A car's differential drives each wheel through a swinging shaft. This part joins the differential's side gear to that shaft. Datum: differential centre, z outward along the axle.

- Side gear: z 3.2 to 5.3, with a 4.05 mm bore and flats 2.25 mm apart.
- A 2 mm cross pin lies at z 0.
- Bearing hub: 4.2 mm bore, ending at z 12.2.
- Swinging shaft: 4.6 mm ball on a 2.2 mm neck; the ball's centre slides between z 16.7 and 17.7 as the wheel moves; tilt up to 35 degrees at full droop, with the ball near z 17.6, and about 10 degrees at full bump, with the ball at z 16.7.
- The ball carries a nylon drive blade, 3.2 mm thick and 7 mm across, reaching 3.5 mm inward of the ball's centre.
- Housing opening round the part: 10.6 mm.
- Torque: 0.185 N m with the motor stalled. Grease, some dust.
- 80 a year.

The blade slides under load in a very small socket, so the surface must be hard and the core tough. I turn the cup from 16MnCr5, mill the slot and flats, and case-harden the socket.

The 4 mm stem starts at z 2.6, clear of the cross pin, and has flats 2.2 mm apart where it enters the gear. At 0.185 N m the flattened section sees roughly 45 MPa in torsion. The cup begins at z 12.4, leaving 0.2 mm to the bearing hub.

The cup is 7.4 mm across with a 4.8 mm bore, which leaves walls of 1.3 mm. Its slot is 3.4 mm wide, 0.2 more than the blade. The mouth, at z 19.4, has a 1.1 mm lead-in that gives the swinging shaft room to tilt. It thins the walls to 0.2 mm at the very rim, which would harden right through and be brittle. So I dip the mouth 1 mm deep in stop-off paint before carburising, which keeps the rim tough; the blade bears mostly deeper.

The bore goes down to z 13.2, which is also the blade's deepest reach. There is next to no spare depth, so the first set must be checked at full bump.

CAD program (CadQuery, mm):

```python
"""Drive cup."""

import cadquery as cq

CASE_ROOM = 5.4
SHAFT_D = 4
CUP_X, CUP_D, CUP_BORE, CUP_MOUTH, CUP_FLOOR, CUP_BACK, CUP_SLOT = 17.4, 7.4, 4.8, 2, 4.2, 5, 3.4  # CUP_X is from the differential's centre; mouth, floor and back are from CUP_X
CUP_FLATS, CUP_TIP_X, CUP_LEAD, CUP_SLOT_DEPTH = 2.2, 2.6, 1.1, 6  # the lead-in lets the swinging shaft tilt 44 degrees with its ball at CUP_X

CUP_PROFILE = [(0, CUP_TIP_X), (SHAFT_D / 2 - 0.3, CUP_TIP_X), (SHAFT_D / 2, CUP_TIP_X + 0.3), (SHAFT_D / 2, CUP_X - CUP_BACK), (CUP_D / 2 - 0.3, CUP_X - CUP_BACK), (CUP_D / 2, CUP_X - CUP_BACK + 0.3), (CUP_D / 2, CUP_X + CUP_MOUTH), (0, CUP_X + CUP_MOUTH)]


def drive_socket(body):
    """The bore and slot that take the swinging shaft's ball and drive blade; the mouth looks along +z."""
    return (
        body.faces(">Z").workplane()
        .hole(CUP_BORE, CUP_MOUTH + CUP_FLOOR)
        .faces(">Z").edges(cq.selectors.RadiusNthSelector(0)).chamfer(CUP_LEAD)
        .faces(">Z").workplane()
        .rect(CUP_SLOT, 2 * CUP_D)
        .cutBlind(-CUP_SLOT_DEPTH)
    )


flats = (
    cq.Workplane("XY")
    .pushPoints([(-CUP_FLATS / 2 - 1, 0), (CUP_FLATS / 2 + 1, 0)])
    .rect(2, 6)
    .extrude(CASE_ROOM - 0.1)
)

cup = cq.Workplane("XZ").polyline(CUP_PROFILE).close().revolve(360, (0, 0), (0, 1))
cup = drive_socket(cup).cut(flats)

result = cup
```
